At each end of a robot's turning range, a swinging stop is pressed sideways against a post that stands on the iron base. Please design that post.

Taking the face of the base's milled pad, on which the post stands, as zero, the stop reaches from there to 50 mm up. It pushes through a polyurethane sleeve, 50 mm outside and 50 high, which is ordered with its bore to suit you. The sleeve needs about 10 mm of wall. The base can be bored up to 50 deep, also to suit.

The drive's full torque gives 35 kN, acting 36 mm above the face. A runaway arm can hit harder. Then the post may be lost, but it must not snap and let the arm through. It is renewed after such a crash. At full reach the arm swings 120 kg at 2.4 m, by up to 128 degrees a second, but toward each end of the range the controller holds the speed to what the brake alone can stop. Two per robot, 600 a year.

The blow bends the pin where it leaves the base: 35,000 × 36 = 1.26 × 10⁶ N mm. At 30 mm diameter that is 1.26 × 10⁶ / 2,651 = 475 MPa. At 25 mm it would be 820, above the yield of about 750 for tempered 42CrMo4 of this size. A 30 mm pin also leaves the sleeve its 10 mm wall.

The bar is tempered and not hardened afterwards, so a somewhat harder blow bends the pin and doesn't snap it.

A runaway at full speed and reach is too much for it. The load alone then brings ½ × 120 × (2.4 × 2.23)² = 1,700 J, and the arm's own mass adds to that. Yielding right through, the pin resists with 750 × 30³ / 6 = 3.4 × 10⁶ N mm, which takes up 59 J for each degree of bend. For the load alone it would have to bend by some 29 degrees, and could snap or let the stop slip past. So here the pin alone misses the need, and a thicker one would leave the sleeve too little wall. Only the controller's speed limit keeps such a blow from it.

The controller's designer is therefore asked to make that limit safety-rated, so that the fault behind a runaway can't lift it too: before the arm gets too fast for the brake alone to stop it short of the pin, the drive's torque is cut and the brake drops. The brake's 43 N m at the motor are some 6,000 at the arm, through 140:1. From full speed the load alone then runs on for 1,700 / 6,000 = 0.28 rad, or 16 degrees. The arm's own mass and the brake's delay add to that, so the limit must begin further out. It must be proved at both ends of the range before the arm runs at full speed.

It is a plain turned cylinder, 100 long: 50 in the base and 50 standing in the sleeve. The diameter is 30.03, for a press fit in a hole bored to 29.97, so nothing else has to hold it. The sleeve is ordered with a bore of 29, and grips the pin. Both ends have the same 2 mm chamfer, which leads it into the hole and the sleeve over it, and it can go in either way up. It is blackened.

The press fit grips with some 80 kN and the hole is blind, so a bent pin can't be driven out from below and is hardly to be pulled. It is sawn off at the face, and the rest is drilled out.

The part in CadQuery (millimetres):

```python
"""Dog pin: the post behind the swinging stop. z = 0 is its lower end, and the face of the base's pad is at z = 50."""

import cadquery as cq

UNDER = 0.03  # the pin is turned so much over 30, and its hole is bored so much under
DOG_T = 50
DOG_PIN = 30

result = (
    cq.Workplane("XY")
    .circle((DOG_PIN + UNDER) / 2)
    .extrude(2 * DOG_T)
    .faces("<Z or >Z")
    .edges()
    .chamfer(2)
)
```
